- The front of a toy remote: it frames two thumb sticks and the buttons, and keeps the button caps in.
- Datum: the point midway between the sticks, y towards the top edge.
- Stick rings of 29.4 mm come through at (±36, 0), with a shoulder of 30.4 mm behind the plate.
- Button caps: 9.4 mm at (0, 10), and 7.8 mm at (±18.3, -15.4). Both have a flange 0.9 mm wide behind the plate and must move freely.
- A 3 mm lamp shows at (0, 19.7).
- Six edge keys, 2 mm thick, hold the plate. They come in square to its edge at (±21.2, 31), (±63, 0) and (±50.3, -53.3, 77° below the x axis), and need slots 4.5 mm deep.
- The keys grip a plate of 2 mm.
- Two props touch it from behind at (±56, 18.3), so no cut there.
- Overall limit 150 x 100 mm; 50,000 a year.

At 2 mm, as the keys demand, glass-epoxy board is stiff and takes a clean routed edge, which is all the front needs.

The ring holes are 29.7 mm, so the 30.4 mm shoulders stop behind them. The cap holes are 10.0 and 8.4 mm. That gives each cap 0.3 mm of air all round, while its flange still cannot pass. The lamp's hole is 3.8 mm.

The tightest web lies between the large button's hole and the lamp's: 9.7 - 5.0 - 1.9 = 2.8 mm, enough for a plate that carries only thumbs.

Six slots, 2.25 mm wide with flared mouths and cleared corners, let the keys slide in even on thick laminate. At (±56, 18.3) the edge stays whole, so the props bear on solid plate. The outline has broad shoulders at the top and runs down into two grips, which puts the lowest keys in the palms.

CAD program (build123d, mm):

```python
"""Face plate."""

import math
from build123d import *

ROUTER_R = 0.5
LAP_PLAY = 1 / 8  # of a plate's thickness, as laminate comes up to a tenth over size
LAP_FLARE, LAP_FLARE_ANGLE = 0.6, 30  # lead-in at a slot's mouth
PLATE = 2
SHOULDER_AT, SHOULDER_R = (30, -2), 33
FLANK_Y, GRIP_OUTER, GRIP_INNER, GRIP_BELLY, CROTCH, CHIN_Y = -12, (56.2, -48.5), (44, -51.6), (35, -42), (27, -27.5), -29.8
TOP_KEY_X = 21.2
GRIP_KEY_AT = (50.3, -53.3)
GRIP_KEY_ANGLE = -77
SPACER_LAP = 4.5
STICKS = [(-36, 0), (36, 0)]
BEZEL_D = 29.4
POWER_BUTTON, SMALL_BUTTONS, LAMP_AT = (0, 10), [(-18.3, -15.4), (18.3, -15.4)], (0, 19.7)
POWER_BUTTON_D = 9.4
SMALL_BUTTON_D = 7.8
BUTTON_PLAY = 0.6
LAMP_HOLE = 3.8


def polar(radius, angle, centre=(0, 0)):
    return (centre[0] + radius * math.cos(math.radians(angle)), centre[1] + radius * math.sin(math.radians(angle)))


RELIEF = polar(ROUTER_R - 0.02, 20)  # from a square inside corner to the centre of the cut that clears it


def slot_width(sheet):
    return sheet * (1 + LAP_PLAY)


def lap_slot(sheet, depth):
    """Half of a cross-lap joint: a flat stop at the origin, its corners cleared, and a flared mouth at x = depth."""
    half = slot_width(sheet) / 2
    flank = [(0, half), (depth - LAP_FLARE, half), polar(3 * LAP_FLARE, LAP_FLARE_ANGLE, (depth - LAP_FLARE, half))]
    with BuildSketch() as slot:
        Polygon(*[(x, -y) for x, y in flank], *reversed(flank), align=None)
        with Locations(*[(RELIEF[0], side * (half - RELIEF[1])) for side in (-1, 1)]):
            Circle(ROUTER_R)
    return slot.sketch


def remote_outline():
    top, side = SHOULDER_AT[1] + SHOULDER_R, SHOULDER_AT[0] + SHOULDER_R
    with BuildSketch() as outline:
        with BuildLine():
            Line((0, top), (SHOULDER_AT[0], top))
            CenterArc(SHOULDER_AT, SHOULDER_R, 0, 90)
            Line((side, SHOULDER_AT[1]), (side, FLANK_Y))
            flank = TangentArc((side, FLANK_Y), GRIP_OUTER, tangent=(0, -1))
            TangentArc(GRIP_OUTER, GRIP_INNER, tangent=flank % 1)
            ThreePointArc(GRIP_INNER, GRIP_BELLY, CROTCH)
            TangentArc((0, CHIN_Y), CROTCH, tangent=(1, 0))
            mirror(about=Plane.YZ)
        make_face()
        fillet([v for v in outline.vertices() if math.dist((abs(v.X), v.Y), CROTCH) < 0.01], 0.6)
    return outline.sketch


def mirrored(at, angle):
    return [Location((-at[0], at[1]), 180 - angle), Location(at, angle)]


UPPER_KEYS = [*mirrored((TOP_KEY_X, SHOULDER_AT[1] + SHOULDER_R), 90), *mirrored((SHOULDER_AT[0] + SHOULDER_R, 0), 0)]
GRIP_KEYS = mirrored(GRIP_KEY_AT, GRIP_KEY_ANGLE)


def key_slots(places):
    with BuildSketch() as slots:
        with Locations(*[place * Pos(-SPACER_LAP, 0) for place in places]):
            add(lap_slot(PLATE, SPACER_LAP))
    return slots.sketch


with BuildPart() as plate:
    with BuildSketch():
        add(remote_outline())
        add(key_slots(UPPER_KEYS + GRIP_KEYS), mode=Mode.SUBTRACT)
        for places, d in ((STICKS, BEZEL_D + 0.3), ([POWER_BUTTON], POWER_BUTTON_D + BUTTON_PLAY), (SMALL_BUTTONS, SMALL_BUTTON_D + BUTTON_PLAY), ([LAMP_AT], LAMP_HOLE)):
            with Locations(*places):
                Circle(d / 2, mode=Mode.SUBTRACT)
    extrude(amount=PLATE)

result = plate.part
```
